Pulling this slider back takes up slack in the finger lines of a prosthetic hand. Datum: the rear face of its housing, x forward.
- It runs in a 6 × 6 mm square guide from x = 2.4 to the open front at x = 38. Behind the guide is a wall with a 3.4 mm hole on the guide's axis.
- A 2.9 × 22 mm tapping screw, its head on the rear face, draws it back. It mustn't turn with the screw.
- Travel: from touching the wall to 11 mm ahead of it. When let out it may stand no more than 13 mm out of the front.
- A 0.8 mm nylon line loops through it, and both runs leave forward, one on each side. They must enter the guide with it.
- Pull: 80 N in all, forward and about 16° down.
- 30 a year.

A square bar solves the turning: 5.6 mm in a 6 mm guide slides with 0.2 mm a side and can't spin. I print it solid in PLA, lying on its side with the eye upright, so the line pulls along the beads.

The bar is 36 mm long, with a 2.4 mm pilot 22 mm deep from the rear. Fully drawn in, the screw reaches 19.6 mm into it. The eye is 4 × 2.8 mm, centred 4.5 mm from the front. The flanges above and below it are 1.4 × 5.6 mm each, so 80 N gives about 5 MPa in plain tension. Let out, the eye stands clear of the guide, and the downward share of the pull, 22 N, bends the flanges too: 11 N on each at a lever of 2 mm adds 12 MPa. Its moment about the middle of the eye, at most 22 × 4.5 = 99 N mm, adds 3 MPa. That makes about 20 MPa, against some 50 MPa for PLA along the beads, so it holds.

Ahead of the eye the line bends round a thimble of 1.9 mm radius. It then lies in a groove 0.9 mm deep on each flank. That sinks the 0.8 mm line below the surface, and it passes into the guide without rubbing.

The model, in build123d:

```python
"""Tensioner pin. From its rear end, along X."""

from build123d import *

BEVEL = 0.4
BAR, BAR_LENGTH = 5.6, 36
EYE, EYE_BACK = (4, 2.8), 4.5
THIMBLE_W, THIMBLE_R = 1.6, 1.9
PILOT = 2.4
PILOT_DEPTH = 22
SCREW_D = 2.9

with BuildPart() as part:
    Box(BAR_LENGTH, BAR, BAR, align=(Align.MIN, Align.CENTER, Align.CENTER))
    chamfer(part.edges(), BEVEL)
    with BuildSketch(Plane.XZ):
        with Locations((BAR_LENGTH - EYE_BACK, 0)):
            RectangleRounded(*EYE, 0.8)
    extrude(amount=BAR, both=True, mode=Mode.SUBTRACT)
    with BuildSketch(Plane.XY):
        with Locations((BAR_LENGTH - EYE_BACK + EYE[0] / 2, 0)):
            Rectangle(EYE_BACK, BAR, align=(Align.MIN, Align.CENTER))
            SlotOverall(2 * EYE_BACK, 2 * THIMBLE_R, align=(Align.MIN, Align.CENTER), mode=Mode.SUBTRACT)
    extrude(amount=THIMBLE_W / 2, both=True, mode=Mode.SUBTRACT)
    with Locations(Rot(0, -90, 0)):
        CounterSinkHole(PILOT / 2, SCREW_D / 2, PILOT_DEPTH, 60)

result = part.part
```
